On the moving platform of a piezo stage, an 8 x 2.4 mm assembly window opens onto a stack at up to 120 V and has to be closed against fingers and dust. Measured from the window's centre, the notch round it reaches 5.7 mm to both sides along x, 2.4 mm one way along y and 8.65 mm the other way, where the platform ends at a slit that must stay free; its closed corners have a 1.2 mm radius, and its floor lies 0.5 mm below the load face, which nothing may overtop. It is closed once, after assembly, and wiped with alcohol; 200 stages are built a year.

A flat piece of 301 shim, 0.3 mm thick, does the job. In the 0.5 mm notch that leaves 0.2 mm for the bond line and for clearance under the load.

The outline is 11 x 10.6 mm, with about 0.2 mm of play at the notch's walls. It stops just short of the platform's edge, so it can't bridge the slit and tie the platform to the frame. It overlaps the window by 1.5 mm at both ends and 1 mm at the narrow side, and the wide land on the far side carries most of the adhesive.

Corners of 1.5 mm radius clear the notch's 1.2 mm ones. With no holes or bends, laser cutting needs no tool of its own, which suits 200 a year; tumbling takes off the burr.

The part in OpenSCAD (millimetres):

```openscad
// Lid. The origin is the middle of its underside, 3.1 mm from the window's centre toward the slit, along y.

$fn = 96;

LID_L = 11;
LID_W = 10.6;
LID_T = 0.3;
LID_R = 1.5;

linear_extrude(LID_T)
    offset(r = LID_R)
        square([LID_L - 2 * LID_R, LID_W - 2 * LID_R], center = true);
```
